At the end of a robot's arm a motor turns the claw through gears in a housing. This part closes the housing's front and carries the front bearing of the claw's spindle.

Datum: the housing's front face, x forward, y and z from the spindle's axis; mm.
- The face is 68 wide and reaches from z = 34 to z = -60, narrowing toward the foot.
- Ball bearing 20 x 42 x 12, its back level with x = 0. It carries 3,500 N sideways and 1,000 N forward. Its inner ring has to be driven home from the front.
- A pinion's hub, 15 across, sticks out to x = 5 at z = -38.
- M4 threads at y ±26, z ±26; 3 mm slotted spring pins as dowels at y ±23, z = -38.
- The turning claw begins at x = 17.
- Rain and dirt. 40 a year.

The bearing has to stay in line with a second one in the housing under 3,500 N, so the seat belongs in solid metal located by dowels. I mill the cover from 6061-T6, 15 mm thick, which leaves 2 mm to the turning claw.

The seat is 12 mm deep and 41.98 mm across, a light press for the outer ring. In front of it 3 mm of metal remains as a shoulder, and this takes the forward pull: 1,000 N over π x 42 x 3 mm is under 3 MPa. The hole through it is 30 mm, wide enough for a tube that drives the inner ring home. At the sides 13 mm of wall backs the seat.

Round the 20 mm spindle the hole leaves a ring 5 mm wide, through which rain and dirt would get into an open bearing and on to the gears. I therefore fit a 6004-2RS, the same size with a rubber seal on each side, and the cover goes onto the housing with a thin film of sealant. Beside the seals the inner ring has only a narrow face, so the tube that drives it home is at most 24 mm across. The spindle's collar behind the bearing is 25 mm across and could rub on the rear seal; I ask the spindle's designer to make it 24 mm.

A pocket 20 mm across and 7 mm deep clears the pinion's hub. The four screw heads sink 5 mm into the front, out of the claw's way. The dowel holes are 3.1 mm. The spring pins are at least 3.3 mm across when free, so they grip in these holes, and the cover is tapped on. The outline matches the housing, with 7 mm corners.

The part in FreeCAD (millimetres):

```python
"""Wrist cover."""

import FreeCAD as App
import Part
from FreeCAD import Vector

O = Vector(0, 0, 0)
X = Vector(1, 0, 0)
CLEAR = {3: 3.4, 4: 4.5, 5: 5.5, 6: 6.6, 8: 9, 10: 11}
LEAD_IN = 0.5
SEAT_PRESS = 0.02
FACE_Y = 34
COVER_T = 15
COVER_SINK = 5
COVER_BORE = 30
ROLL_BEARING = (20, 42, 12)
ROLL_TEETH = 57
PINION_TEETH = 19
ROLL_DROP = (ROLL_TEETH + PINION_TEETH) / 2  # module 1
WRIST_FOOT = -ROLL_DROP - 22
COVER_SCREWS, COVER_DOWELS = [(y, z) for y in (-26, 26) for z in (-26, 26)], [(-23, -ROLL_DROP), (23, -ROLL_DROP)]


def drill(shape, d, mouths, direction, depth, sink=0):
    """Plain holes; sink is the diameter of a 90 degree countersink or lead-in."""
    for mouth in mouths:
        shape = shape.cut(Part.makeCylinder(d / 2, depth, mouth, direction))
        if sink:
            shape = shape.cut(Part.makeCone(sink / 2, d / 2, (sink - d) / 2, mouth, direction))
    return shape


def seat(shape, d, mouth, direction, depth):
    """A fitting bore with its lead-in."""
    return drill(shape, d, [mouth], direction, depth, d + 2 * LEAD_IN)


def wrist_face():
    half = [(FACE_Y, FACE_Y), (FACE_Y, -FACE_Y), (18, WRIST_FOOT)]
    points = [Vector(0, y, z) for y, z in half + [(-y, z) for y, z in half[::-1]]]
    return Part.Face(Part.makePolygon(points + points[:1]))


cover = wrist_face().extrude(X * COVER_T)
corners = [e for e in cover.Edges if e.BoundBox.XLength > COVER_T / 2]
cover = cover.makeFillet(7, corners)
cover = seat(cover, ROLL_BEARING[1] - SEAT_PRESS, O, X, ROLL_BEARING[2])  # bearing 6004-2RS
cover = drill(cover, COVER_BORE, [O], X, COVER_T)  # passes a drift for the inner ring
cover = drill(cover, 20, [Vector(0, 0, -ROLL_DROP)], X, 7)
cover = drill(cover, CLEAR[4], [Vector(0, *p) for p in COVER_SCREWS], X, COVER_T)
cover = drill(cover, 3.1, [Vector(0, *p) for p in COVER_DOWELS], X, COVER_T)
cover = drill(cover, 8, [Vector(COVER_T, *p) for p in COVER_SCREWS], X * -1, COVER_SINK)

result = cover.removeSplitter()
Part.show(result)
```
